Design the turning head that carries an air outlet on a laboratory bench instrument; 120 are needed a year. Lengths are from the front face of the clamp that holds it, along the clamp's axis.

- Clamp: 18 mm bore, 22 mm deep, closed by a hand lever. The head tilts in it and is then gripped.
- Outlet: a tube of 23.95 mm diameter, 52 mm long, lies across the axis, 16 mm in front of the clamp, and must not leak or turn in the head.
- A fixed M6 set screw enters the bore from the side, parallel to the tube in its middle position, 8 mm behind the clamp's face. Its flat 4.7 mm tip ends 7 mm from the axis. It must keep the head from coming out and stop the tilt at 17 degrees each way.
- Load: 1.5 N m about the axis, and 30 N downward on the tube's end.
- It is handled all day and wiped with alcohol.

A round head on a round shank suits the lathe. Stainless 303 turns well and stands the alcohol without a coating that the clamp would wear off.

The shank is 17.95 mm in diameter, so it turns in the 18 mm bore with little slack to close. At 21 mm long it stays 1 mm short of the bore's end.

The head is 36 mm in diameter and 32 mm long. The 24 mm cross bore leaves 4 mm of wall in front and behind, and 0.05 mm on the tube's diameter for retaining compound. The free end has a 3 mm chamfer for the hand.

One milled slot does both jobs of the set screw. It is 6.4 mm wide, so the M6 screw keeps the head in. Its flat floor lies 6.01 mm from the axis, where the tip's edge meets it at 17 degrees: 7 cos 17° - 2.35 sin 17° = 6.01. A standard M6 flat point is only 4 mm wide, though, and at 7 mm would let the head tilt to 18.4 degrees. The clamp's designer is therefore asked to have such a screw set with its tip 6.9 mm from the axis, where it stops the head at 17 degrees on the same floor: 6.9 cos 17° - 2 sin 17° = 6.01. With the head in its middle position, the screw is run in to the slot's floor and backed off 0.9 mm, nine tenths of a turn, before it is fixed.

The model, in build123d:

```python
"""Hub."""

import math
from build123d import *

LEFT = (-1, 0, 0)
RIGHT = (1, 0, 0)
BACK = (0, 1, 0)
UP = (0, 0, 1)
DOWN = (0, 0, -1)
ON_Z = (Align.CENTER, Align.CENTER, Align.MIN)
LEAD_IN = 0.5  # chamfer on the shank's end
CLAMP_H = 22
LEVER_Z = 14
HUB_D, HUB_L, HUB_CHAMFER = 36, 32, 3
SHANK_D = 17.95
SHANK_L = 21
TILT = 17
STOP_TIP = 7
STOP_TIP_D = 4.7  # a standard 4 mm tip is set 6.9 from the axis, and suits the same floor
STOP_SLOT_W = 6.4
STOP_FLOOR = round(STOP_TIP * math.cos(math.radians(TILT)) - STOP_TIP_D / 2 * math.sin(math.radians(TILT)), 2)
TUBE_D = 24


def at(origin, z_dir=UP, x_dir=None):
    """A place whose z axis points along z_dir."""
    return Location(Plane(origin, x_dir or (BACK if abs(z_dir[0]) == 1 else RIGHT), z_dir))


def outline(corners):
    """A flat shape through corners (x, y) or (x, y, radius)."""
    points, ends = [Vector(corner[:2]) for corner in corners], []
    for k, (corner, point) in enumerate(zip(corners, points)):
        back, on = (points[k - 1] - point).normalized(), (points[(k + 1) % len(points)] - point).normalized()
        run = corner[2] / math.tan(math.radians(back.get_angle(on)) / 2) if len(corner) > 2 else 0
        ends.append((point + back * run, point + on * run, -back))
    with BuildSketch(mode=Mode.PRIVATE) as shape:
        with BuildLine():
            for (start, end, way), (following, _, _) in zip(ends, ends[1:] + ends[:1]):
                if (end - start).length > 1e-6:
                    TangentArc(start, end, tangent=way)
                if (following - end).length > 1e-6:
                    Line(end, following)
        make_face()
    return shape.sketch


def turned(profile, mode=Mode.ADD):
    """Adds or cuts a body of revolution about z; the profile is a closed line of (diameter, z)."""
    revolve(Plane.XZ * outline([(d / 2, z) for d, z in profile]), Axis.Z, mode=mode)


def drilled(places, d, depth, way=DOWN):
    """Cuts round holes that start at the places and run along way."""
    with Locations(*[at(place, way) for place in places]):
        Cylinder(d / 2, depth, align=ON_Z, mode=Mode.SUBTRACT)


def hub_profile():
    return [(SHANK_D - 2 * LEAD_IN, -SHANK_L), (SHANK_D, LEAD_IN - SHANK_L), (SHANK_D, 0), (HUB_D - 2, 0), (HUB_D, 1), (HUB_D, HUB_L - HUB_CHAMFER), (HUB_D - 2 * HUB_CHAMFER, HUB_L)]


with BuildPart() as hub:
    turned([(0, -SHANK_L), *hub_profile(), (0, HUB_L)])
    drilled([(HUB_D / 2, 0, HUB_L / 2)], TUBE_D, HUB_D, LEFT)
    with Locations((STOP_FLOOR, 0, LEVER_Z - CLAMP_H)):
        Box(SHANK_D, SHANK_D, STOP_SLOT_W, align=(Align.MIN, Align.CENTER, Align.CENTER), mode=Mode.SUBTRACT)

result = hub.part
```
